This part is the neck of a screw-together toy robot: it joins the head to the body's soft arch.

Measure from the lower screw, on the front face. That 9 mm screw clamps the part to the arch behind it, and the part must swing 30° each way about it. The arch is a band 22.5 mm wide that runs out to both sides and curls back; 16 mm out, it is still only about 10 mm behind the front face. The head turns all round on a second 9 mm screw, 32 mm higher and parallel. A 22.5 mm pulley bears on the front there, and behind it a 15 mm square nut, 19.1 mm over its rounded corners, must turn freely on a flat face.

The kit is also for free building. Please add a spare screw position between those two, and one facing down, 16.5 mm below the datum and 11 mm behind the front face. Keep everything within 21 mm behind the front face; other nuts lie to each side there, and the part must swing past them. Screws are tightened to 0.5 N·m. We make 100,000 a year.

Three screw positions in line and one facing down make an L. I mould it in PP, which is tough and cheap, with a 2.5 mm wall and a width of 22 mm. One slide forms the outside of the foot and its hole.

The long leg has 9.5 mm holes at 0, 16 and 32 mm. A twist of 0.5 N·m at the head bends the leg in its own plane. At a hole, without counting the ribs, that gives 500 × 11 / 2,040, or about 3 MPa.

Ribs 1.2 mm high stiffen the back against fore-and-aft knocks. They stop 5 mm short of the top hole's centre. Their inner corners are then 10.3 mm from it, and the nut's corners sweep 9.6 mm, so the nut turns on flat plastic.

The foot is 20 mm deep with a rounded end, which lets it swing past the nuts at each side. Its hole has a shallow recess at the mouth.

The foot does not clear the arch, so the part as drawn misses the 30° swing. The foot's inner corner is 11 mm to the side and 14 mm below the datum; at 30° it rises to 14 × cos 30° − 11 × sin 30°, or 6.6 mm below, and the arch reaches at least 11 mm below, an overlap of more than 4 mm. A narrower foot doesn't cure this: one only as wide as its 9.5 mm hole would still rise to 14 × cos 30° − 4.75 × sin 30°, or 9.7 mm below. So the swing and the position behind the front face can't both be had, and I need your choice before the part is made. If the position stays, the ribs inside the foot meet the arch within the first 7° of swing. If the foot runs forward instead, with its hole 11 mm ahead of the front face, it stays ahead of the arch at every angle. I advise the forward foot, but it moves a position you asked for, so I have not drawn it.

The part in FreeCAD (millimetres):

```python
"""Neck bracket. An L: the long leg's face is z = 0, with its first hole at the origin; the foot runs along -Z."""

import math
import FreeCAD as App
import Part
from FreeCAD import Vector

HOLE = 9.5
NUT = 15
DRAFT = 0.6
EDGE = 0.6  # radius of the outer edges of brackets, nuts and soft bands
LEAD_IN = 0.4
WIDTH, WALL, BEND, STEP = 22, 2.5, 1.6, 16
RIB = 1.8
RIB_HIGH = 1.2
RIB_INSET = 0.15
RIB_PAST = 3
RECESS, RECESS_DEEP = 13, 0.5
HEEL, FOOT, FOOT_HOLE = 16.5, 20, 11  # the foot ends ahead of the nuts at each side, and swings past them
SIDES = (1, -1)  # +X is the robot's left


def sin(degrees):
    return math.sin(math.radians(degrees))


def cos(degrees):
    return math.cos(math.radians(degrees))


def tan(degrees):
    return math.tan(math.radians(degrees))


def half_section(points):
    """A face through (r, z), to revolve about Z."""
    corners = [Vector(r, 0, z) for r, z in points]
    return Part.Face(Part.makePolygon(corners + corners[:1]))


def creases(part):
    """The edges at which two faces meet sharply."""
    # the smooth seams are level, and run across the width or through the foot's wall
    return [e for e in part.Edges if e.BoundBox.ZLength > 0.1 or e.BoundBox.YLength > HEEL]


def bolt_hole(deep, recess=False):
    """The kit's hole, from z = 0 down, with a lead-in or a shallow recess at its mouth."""
    r, over = HOLE / 2, 0.3
    if recess:
        mouth = [(RECESS / 2 + over, over), (RECESS / 2 - RECESS_DEEP, -RECESS_DEEP), (r, -RECESS_DEEP)]
    else:
        mouth = [(r + LEAD_IN + over, over), (r, -LEAD_IN)]
    section = half_section([(0, over), *mouth, (r, -deep - over), (0, -deep - over)])
    return section.revolve(Vector(0, 0, 0), Vector(0, 0, 1), 360)


def lug(wide, root, reach):
    """A tongue in the XZ plane from z = -root down, with a round end about z = -reach; it narrows by the draft."""
    r = wide / 2 - (reach - root) * tan(DRAFT)
    x, z = r * cos(DRAFT), -reach - r * sin(DRAFT)
    left, right = Vector(-x, 0, z), Vector(x, 0, z)
    sides = Part.makePolygon([left, Vector(-wide / 2, 0, -root), Vector(wide / 2, 0, -root), right])
    end = Part.Arc(right, Vector(0, 0, -reach - r), left).toShape()
    return Part.Face(Part.Wire(sides.Edges + [end]))


def lying_rib(x, start, long, high=RIB_HIGH):
    """A rib that stands on the long leg's inner face and runs along Y from start."""
    bar = Part.makeBox(RIB, long, WALL / 2 + high, Vector(x - RIB / 2, start, -WALL - high))
    return bar.makeFillet(EDGE, [e for e in bar.Edges if e.CenterOfMass.z < -WALL / 2 - 0.1])


def rounded_rectangle(x, y, z, wide, long, radius):
    """A wire about (x, y, z)."""
    arcs = []
    for k, (i, j) in enumerate([(1, 1), (-1, 1), (-1, -1), (1, -1)]):
        center = Vector(x + i * (wide / 2 - radius), y + j * (long / 2 - radius), z)
        arcs.append(Part.makeCircle(radius, center, Vector(0, 0, 1), 90 * k, 90 * k + 90))
    edges = []
    for k, arc in enumerate(arcs):
        following = arcs[(k + 1) % 4]
        edges += [arc, Part.makeLine(arc.Vertexes[-1].Point, following.Vertexes[0].Point)]
    return Part.Wire(edges)


def upright_rib(x, y, start, end):
    """A rib along Z inside the foot; x and y are its faces at start, and it tapers toward end."""
    sections = []
    for z in (start, end):
        lean = abs(z - start) * tan(DRAFT)
        sections.append(rounded_rectangle(
            sum(x) / 2, sum(y) / 2, z,
            abs(x[1] - x[0]) - 2 * lean, abs(y[1] - y[0]) - 2 * lean, EDGE + 0.2 - lean))
    return Part.makeLoft(sections, True, True)


def foot_inside(z):
    return WALL - HEEL + (z + FOOT_HOLE) * tan(DRAFT)


top, deep, rim = 2 * STEP, FOOT + 1, WIDTH / 2 - RIB_INSET
rib_end = top - NUT / 3  # a nut turns freely at the top hole
rib_long = rib_end + HEEL - WALL / 2

# the L, across the width
profile = [(-HEEL, 0), (top, 0), (top, -WALL), (foot_inside(-WALL), -WALL), (foot_inside(-deep), -deep), (-HEEL, -deep)]
corners = [Vector(-WIDTH, y, z) for y, z in profile]
part = Part.Face(Part.makePolygon(corners + corners[:1])).extrude(Vector(2 * WIDTH, 0, 0))
for y, z, radius in [(-HEEL, 0, BEND), (foot_inside(-WALL), -WALL, 0.8)]:
    part = part.makeFillet(radius, [e for e in part.Edges if e.CenterOfMass.isEqual(Vector(0, y, z), 1e-4)])

# the drafted sides and the foot's round end
outline = lug(WIDTH, -1, FOOT - WIDTH / 2)
outline.translate(Vector(0, -top - HEEL, 0))
part = part.common(outline.extrude(Vector(0, 2 * (top + HEEL), 0)))
part = part.makeFillet(EDGE, [e for e in creases(part) if e.CenterOfMass.y < top - EDGE])

# the long leg's round end
end_face = max(part.Faces, key=lambda face: face.CenterOfMass.y)
half = end_face.common(Part.makeBox(WIDTH, 2, WALL + 2, Vector(0, top - 1, -WALL - 1))).Faces[0]
part = part.fuse(half.revolve(Vector(0, top, 0), Vector(0, 0, 1), 180)).removeSplitter()

for side in SIDES:
    part = part.fuse(lying_rib(side * (rim - RIB / 2 - 0.05), rib_end - rib_long, rib_long)).removeSplitter()
    part = part.fuse(upright_rib(
        (side * (rim - RIB - 0.2), side * rim),
        (WALL / 2 - HEEL, WALL - HEEL + RIB_HIGH + 0.3),
        -WALL / 2, WIDTH / 2 - FOOT - RIB_PAST)).removeSplitter()

for k in range(3):
    part = part.cut(bolt_hole(WALL).translated(Vector(0, k * STEP, 0)))
foot_hole = bolt_hole(WALL, recess=True)
foot_hole.Placement = App.Placement(Vector(0, -HEEL, -FOOT_HOLE), App.Rotation(Vector(1, 0, 0), 90))
part = part.cut(foot_hole)

result = part.removeSplitter()
Part.show(result)
```
